A sensor head hangs on the tip of a scanner arm in a dusty coating hall. Service staff need to open its top and near side in one movement to reach the radio units. Design that lid; we build 25 heads a year.

Datum: the tray's near flange face, at the underside of its floor. The head is 276 mm long.

- The tray's flanges rise to 240 mm. M4 threads lie 14 mm in from its rear face: on the near side at heights 31, 121 and 211 mm, on top at 30, 150 and 270 mm from the datum.
- On the far side a plate stands between 304 and 306 mm, also 240 mm high. An electronics box rises right behind it, from 310 mm.
- A separate 2 mm plate will be welded inside the lid's front end.
- Loads are handling and wiping only.

Top and near side are two faces that meet at one edge, so one sheet with one bend makes both, with no seam for dust along that corner. I use 2 mm DC01, laser-cut, bent to a 2 mm inside radius and powder-coated. It weighs about 2.4 kg. The end plate, about 308 x 238 x 2 mm, adds 1.15 kg, so staff lift about 3.5 kg, an easy lift with two hands.

The near wall covers the full 242 mm down to the floor's underside, outside the tray's flange. The top runs 308 mm back from that flange: it covers the far plate and stops 2 mm short of the electronics box, so the lid lifts straight up without scraping it.

Six 5.5 mm holes take the M4 screws, three on each face, all along the rear edge. The 0.75 mm of play each way suits folded and welded neighbours. The front edge stays plain for the end plate's weld.

The part in FreeCAD (millimetres):

```python
"""Head hood.

X points to the rear, Y to the far side, Z up. The origin is at the head's mid-length, level with the underside
of the tray's floor and 230 mm to the far side of the tray's near flange face, the brief's datum.
"""

import math
import FreeCAD as App
import Part
from FreeCAD import Vector

UP = Vector(0, 0, 1)
NEAR = Vector(0, -1, 0)


def pair(half, middle=0):
    return (middle - half, middle + half)


def seats(way, xs, ys, zs):
    """Places of fasteners on a grid; way is the side on which their heads lie."""
    return [(Vector(x, y, z), way) for x in xs for y in ys for z in zs]


ARM = 130
SKIN_T = 2
SKIN_R = 2
C_TOP = 1377
SPACER_L = 15
HEAD_X = -632
HEAD_L = 276
HEAD_Y = (-232, 78)
HEAD_TOP = 1472
HEAD_LOW = C_TOP - ARM - SPACER_L - SKIN_T
HEAD_H = HEAD_TOP - HEAD_LOW
HEAD_AT = Vector(HEAD_X, 0, HEAD_LOW)
SCREW_X = HEAD_X + HEAD_L / 2 - 14
HOOD_SCREWS = seats(NEAR, (SCREW_X,), (HEAD_Y[0],), pair(90, HEAD_LOW + HEAD_H / 2) + (HEAD_LOW + HEAD_H / 2,)) + seats(UP, (SCREW_X,), (-200, -80, 40), (HEAD_TOP,))


def seen_from(origin, places):
    """Places of the product in the coordinates of the piece that stands at origin."""
    return [(p - origin, way) for p, way in places]


def drill(shape, places, d, below, above=1):
    """Holes on the axes of fasteners, from above their seats to below them."""
    return shape.cut([Part.makeCylinder(d / 2, above + below, p + way * above, way * -1) for p, way in places])


def folded(start, corner, end, t, r):
    """Section of a sheet of thickness t that runs from start along the top to corner and down to end, bent with inside radius r."""
    x = -HEAD_L / 2
    cy, cz = corner[0] + t + r, corner[1] - t - r

    def at(y, z):
        return Vector(x, y, z)

    def bend(radius):
        m = radius * math.sqrt(0.5)
        return Part.Arc(at(cy, cz + radius), at(cy - m, cz + m), at(cy - radius, cz)).toShape()

    edges = [
        Part.makeLine(at(*start), at(cy, corner[1])),
        bend(r + t),
        Part.makeLine(at(corner[0], cz), at(*end)),
        Part.makeLine(at(*end), at(end[0] + t, end[1])),
        Part.makeLine(at(end[0] + t, end[1]), at(corner[0] + t, cz)),
        bend(r),
        Part.makeLine(at(cy, corner[1] - t), at(start[0], start[1] - t)),
        Part.makeLine(at(start[0], start[1] - t), at(*start)),
    ]
    return Part.Face(Part.Wire(edges))


section = folded((HEAD_Y[1], HEAD_H), (HEAD_Y[0], HEAD_H), (HEAD_Y[0], 0), SKIN_T, SKIN_R)
hood = section.extrude(Vector(HEAD_L, 0, 0))
hood = drill(hood, seen_from(HEAD_AT, HOOD_SCREWS), 5.5, SKIN_T + 1)

result = hood
Part.show(result)
```
